Soldered pins at 200 V stand on the back of a motor's ring-shaped circuit board, with an earthed aluminium wall only 2.2 mm behind the board. Something must lie between them, on the wall, and leave the pins their 0.7 mm. The wall is a round recess of 70 mm with an 18 mm hole for the shaft, and three flush screw heads on a 54 mm circle have to be covered too. Six wires, side by side in a centred row 10.3 mm wide, pass through a window at the top, 13.4 mm wide at this face and 17.3 to 33.8 mm from the axis. At 150°, counted from the right, a connector 13.2 mm wide stands through the wall, its inner face 28.2 mm from the axis. The yearly number is 20,000.

The need is electrical, with no load, so thin film is enough: self-adhesive PET of 0.25 mm, cut on a steel-rule die. It leaves 2.2 − 0.7 − 0.25 = 1.25 mm of air above the pins, and the adhesive keeps it on the wall without screws.

The disc is 68 mm across, nearly 1 mm inside the recess all round, so it drops in without buckling. It runs unbroken over the three screw heads. Its 20 mm hole stays 1 mm back from the shaft's opening.

Two notches open to the rim. The one for the wires is 10.6 mm wide, 0.3 mm more than their row but narrower than the window, so the film reaches 1.4 mm past the metal's edge on each side. The one for the connector is 14.4 mm wide and starts 27.6 mm from the axis, which gives 0.6 mm of play. Inner corners are rounded, since film tears from sharp ones.

The part in build123d (millimetres):

```python
"""Insulating sheet."""

import math
from build123d import *

SIDE = 80
HALF = SIDE / 2
HEADER = (5, 13.2, 9)
HEADER_R = 30.7
HEADER_ANGLE = 150
WINDOW_Y = (17, 34.1)
HEADER_PLAY = 0.6
WIRE_WAY = 10.6
INSULATION_D, INSULATION_ID, INSULATION_T = 68, 20, 0.25  # between the connection board and the web
BRAKE_FLAT = HEADER_R - HEADER[0] / 2 - HEADER_PLAY  # lets the header past


def polar(radius, angle):
    return radius * math.cos(math.radians(angle)), radius * math.sin(math.radians(angle))


def turned(points, angle):
    """Corners (x, y) or (x, y, radius), turned about the origin."""
    c, s = polar(1, angle)
    return [(x * c - y * s, x * s + y * c, *radius) for x, y, *radius in points]


def both_sides(points):
    """Corners of the right half, followed by their mirror images."""
    return points + [(-x, *rest) for x, *rest in reversed(points) if x]


def figure(corners, plane=Plane.XY):
    """A sketch through corners (x, y), rounded where a radius follows."""
    ring = [c[:2] for c in corners]
    if sum(a[0] * b[1] - a[1] * b[0] for a, b in zip(ring, ring[1:] + ring[:1])) < 0:
        ring.reverse()
    with BuildSketch(plane) as sketch:
        Polygon(*ring, align=None)
        for x, y, radius in (c for c in corners if len(c) == 3):
            fillet(sketch.vertices().sort_by_distance((x, y, 0))[0], radius)
    return sketch.sketch


def insulation_outline():
    with BuildSketch() as outline:
        Circle(INSULATION_D / 2)
        add(figure(both_sides([(WIRE_WAY / 2, WINDOW_Y[0] + 1, 2), (WIRE_WAY / 2, HALF)])), mode=Mode.SUBTRACT)
        add(figure(turned(both_sides([(HEADER[1] / 2 + HEADER_PLAY, BRAKE_FLAT, 1), (HEADER[1] / 2 + HEADER_PLAY, HALF)]), HEADER_ANGLE - 90)), mode=Mode.SUBTRACT)
    return outline.sketch


with BuildPart() as sheet:
    extrude(insulation_outline(), INSULATION_T)
    Hole(INSULATION_ID / 2)

result = sheet.part
```
